A vertical ball screw is driven by a motor standing beside it, through a toothed belt. This plate carries the motor. The origin is the screw's axis, at the level of the base plate's top edge; y runs backward.

- Sits on that edge, 12 mm thick, from y = 23 to 35, and is held by M5 screws at x = ±32 and ±52.
- The screw's end, 10 mm across with a key standing 1.2 mm out, passes up through it.
- Servo hung below at y = 81, 1.2 kg: 50 mm pilot, M5 on a 49.5 mm square. It must shift 3 mm along y to tension the belt.
- Belt pull about 200 N, 27.5 mm above the base's edge.
- An air valve hangs below on two M4 screws, x = ±18, y = 146.
- Housing inside: x = ±76, y = -20 to 192. Indoors.
- 120 a year.

Everything here hangs from one row of four screws, so the plate must stay flat enough to keep the pulleys in line. I mill it from 10 mm 6061-T6, 120 x 187 mm, and anodise it.

The belt pulls 22.5 mm above the plate's middle, which gives 200 × 22.5 = 4.5 N m. The weakest section lies beside the motor's pilot, where 120 - 50.2 = 70 mm is left: 4,500 / (70 × 10² / 6) = 4 MPa. Over the 52 mm to the screws the plate tilts by about 0.0006 rad, which the belt won't notice.

The pilot's opening is 50.2 mm wide but 53.2 long, and the four screw holes are drawn out by the same 3 mm. The motor thus slides along y to tension the belt and is still guided sideways. The 16 mm hole clears the screw's end with its key in place, so the plate can go on after the screw. Its tail reaches y = 169 to hold the valve.

The part in CadQuery (millimetres):

```python
"""Z motor plate. Here y is counted from 34 mm behind the screw's axis, which thus stands at y = -34."""

import cadquery as cq

CLEAR = {3: 3.4, 4: 4.5, 5: 5.5, 6: 6.6, 8: 9}
RISE = 23
BELT_C = 81
SERVO_BOLTS, SERVO_PILOT, BELT_PLAY = 49.5, 50, 3
LUG_Y = 1
Z_BASE = (152, 12)
Z_BASE_Y = LUG_Y - Z_BASE[1]
Z_SCREW_Y = Z_BASE_Y - RISE
MOTOR_PLATE, MOTOR_PLATE_Y, MOTOR_PLATE_SCREWS = (120, 10), (-52, 135), (-52, -32, 32, 52)
SOLENOID_Y, SOLENOID_PITCH = 112, 36

width, t = MOTOR_PLATE
motor = (0, Z_SCREW_Y + BELT_C)

plate = (
    cq.Workplane("XY")
    .box(width, MOTOR_PLATE_Y[1] - MOTOR_PLATE_Y[0], t, centered=(True, True, False))
    .translate((0, sum(MOTOR_PLATE_Y) / 2, 0))
    .edges("|Z")
    .fillet(6)
    .faces(">Z")
    .workplane(origin=(0, 0, t))
    .pushPoints([(0, Z_SCREW_Y)])
    .hole(16)
    # A 60 mm servo's pilot and screws, drawn out along the belt to tension it.
    .pushPoints([motor])
    .slot2D(SERVO_PILOT + 0.2 + BELT_PLAY, SERVO_PILOT + 0.2, 90)
    .cutThruAll()
    .pushPoints([motor])
    .rect(SERVO_BOLTS, SERVO_BOLTS, forConstruction=True)
    .vertices()
    .slot2D(CLEAR[5] + BELT_PLAY, CLEAR[5], 90)
    .cutThruAll()
    .pushPoints([(x, Z_BASE_Y + Z_BASE[1] / 2) for x in MOTOR_PLATE_SCREWS])
    .hole(CLEAR[5])
    .pushPoints([(x, SOLENOID_Y) for x in (-SOLENOID_PITCH / 2, SOLENOID_PITCH / 2)])
    .hole(CLEAR[4])
)

result = plate
```
